Three AAA cells lie side by side in a moulded well. At each end of the series circuit we need a contact that touches or carries one cell terminal and brings the current out to a soldered lead. Two per toy, so 200,000 a year.

Datum: well floor and end wall, on the cell's axis.
- Cell axis: 5.15 mm above the floor. Plus terminal: 3.7 mm across.
- At the minus end a 4 mm coil spring is soldered to the contact.
- Ribs on the wall stand 4.8 mm apart and 8 mm high. They reach 0.9 mm from the wall, to keep a reversed cell's flat end off the contact.
- The floor is 1.8 mm thick. Against the wall it has a slit 1.8 mm wide and 1.1 mm deep.
- A door closes the well 11.2 mm above its floor.

Current: 0.13 A mean, 0.36 A peak. It must stay put when cells are changed and when the toy is dropped.

The ribs leave a 4.8 mm slot, so the contact is a flat plate 4.4 mm wide. It is 10.8 mm high and covers the terminal or the spring with room to spare. At 0.3 mm thick it lies 0.6 mm behind the ribs' edges, so a reversed cell's flat end cannot reach it.

A tail 1.6 mm wide goes down through the slit. After fitting it is folded by 90° against the back of the floor. While the plate stands upright, that keeps it from lifting out, without a screw, and gives the lead a place to be soldered outside the well. The inside bend radius is 0.6 mm, twice the thickness, so the strip doesn't crack.

The fold alone does not make the plate stay put when cells are changed. The strip has 0.8 mm of play in the slit, so with the cell out a plate with plain edges can lean about 30° and bring its top edge more than 5 mm into the well, where the next cell catches it. Raised a little as it leans, it can even tip flat onto the floor, and the folded tail can then slip up out of the slit unless its lead catches. So the plate has a small barb on each edge, 6 mm above the floor and 5.0 mm across the two. The ribs stand just under 4.8 mm apart there, so each barb bites about 0.1 mm into its rib and holds the plate to the wall. The barbs slope on their lower side, so that the plate can be pushed down into place along the wall.

Phosphor bronze conducts well, bends cleanly and takes solder. Nickel plating keeps the touching face from tarnishing. At this number a progressive die stamps the outline from strip.

The part in CadQuery (millimetres):

```python
"""End contact. The origin is the brief's datum; y points up from the well's floor, z from the end wall into the well."""

import math
import cadquery as cq

WALL = 1.8
STRIP, CONTACT_HIGH, CONTACT_HALF, CONTACT_TAIL = 0.3, 10.8, 2.2, (1.6, 4.1)  # CONTACT_TAIL is the tail's width and length
CONTACT_BEND = 2 * STRIP  # inside radius
CONTACT_BARB = (6, 0.3, 0.8)  # the barbs that bite into the ribs: height above the floor, reach, and length of the slope below


def both(half):
    """A symmetric outline or set of corners from its right half."""
    return [*half, *[(-x, y) for x, y in reversed(half)]]


def contact_outline(tail_long):
    half = CONTACT_TAIL[0] / 2
    level, reach, slope = CONTACT_BARB
    barb = [(CONTACT_HALF, level), (CONTACT_HALF + reach, level), (CONTACT_HALF, level - slope)]
    return both([(CONTACT_HALF, CONTACT_HIGH), *barb, (CONTACT_HALF, 0), (half, 0), (half, -tail_long)])


(wide, long), radius = CONTACT_TAIL, CONTACT_BEND + STRIP / 2
straight = WALL - CONTACT_BEND - 0.05
lead = straight + 0.1
outer = CONTACT_BEND + STRIP
tip = outer + long - lead - radius * math.pi / 2

plate = cq.Workplane("XY").polyline(contact_outline(straight)).close().extrude(STRIP)

tail = (
    cq.Workplane("YZ")
    .moveTo(-straight, 0)
    .lineTo(-lead, 0)
    .tangentArcPoint((-outer, outer))
    .lineTo(-lead - outer, tip)
    .lineTo(-lead - CONTACT_BEND, tip)
    .lineTo(-lead - CONTACT_BEND, outer)
    .tangentArcPoint((CONTACT_BEND, -CONTACT_BEND))
    .lineTo(-straight, STRIP)
    .close()
    .extrude(wide / 2, both=True)
)

result = plate.union(tail)
```
